Under the end of an infeed slide we want a block that holds an M10 x 70 stop screw. The screw runs along the slide's travel and meets the end of the fixed bed, which ends the infeed at a repeatable place. Its lock nut bears on the block.

The block seats on the machined roof of the dovetail groove in the slide's underside; take that roof as zero. The screw's axis lies 9.5 mm below it. Two M10 screws come down through the slide, 12.5 mm in from its end and 20 mm to each side of that axis, and reach 17.5 mm below the roof. A fixed housing passes 34.5 mm below the roof. The block may end flush with the slide; the end of the bed's dovetail, which the screw meets, is 59 mm inward from there. From 16.5 mm below the roof downward, the bed has a ledge that ends 10 mm nearer, 49 mm inward. As the wheels wear, the slide comes up to 23 mm closer to the bed. The infeed needs 2,000 N, but the drive can push with 7,200 N. Oil mist and some coolant reach the place. Yearly need: 120.

This is a small block under a plain thrust, so I saw and mill it from S235 bar and blacken it against the damp. It measures 25 mm along the travel, 70 across and 30 high, which leaves 4.5 mm above the housing.

The 25 mm gives the stop screw a thread 2.5 diameters long and still leaves 34 mm to the end of the dovetail. The block's foot meets the bed's ledge sooner, so 24 mm are left for adjustment, 1 mm more than the wheels' wear asks for. The thrust acts 9.5 mm under the seat, so at the drive's full push it tips the block with 7,200 x 9.5 = 68 Nm. Against half the block's length, 12.5 mm, that is 5.5 kN, shared by two M10 screws.

The screws carry that, but the seat may slip. Tightened to 25 kN each, with a friction of 0.1 on oily faces, they hold 2 x 25 x 0.1 = 5 kN, which is 2.2 kN short of the full push. So I've asked the servo drive's designer to limit its push to 3,000 N before the stop is used. The seat holds that with 2 kN to spare, and the infeed needs only 2,000 N.

Their threads run right through the block, 20 mm to each side of the stop screw, and leave 10 mm of steel between the holes. At 70 mm wide, the block has 10 mm outside them as well.

The model, in CadQuery:

```python
"""Stop bar."""

import cadquery as cq

BOTH = (-1, 1)
WAY_H = 16
WAY_GAP = 0.5
STOP_BAR = (25, 70, 30)
STOP_H = 7

STOP_BAR_SCREWS = [(0, s * 20) for s in BOTH]
DEAD_STOP = (STOP_BAR[0] / 2, 0, STOP_H - WAY_H - WAY_GAP)

dead_stop_hole = cq.Workplane("YZ", origin=DEAD_STOP).circle(10 / 2).extrude(-STOP_BAR[0])

bar = (
    cq.Workplane("XY")
    .box(*STOP_BAR, centered=(True, True, False))
    .translate((0, 0, -STOP_BAR[2]))
    .faces(">Z")
    .workplane(origin=(0, 0, 0))
    .pushPoints(STOP_BAR_SCREWS)
    .hole(10)
    .cut(dead_stop_hole)
)

result = bar
```
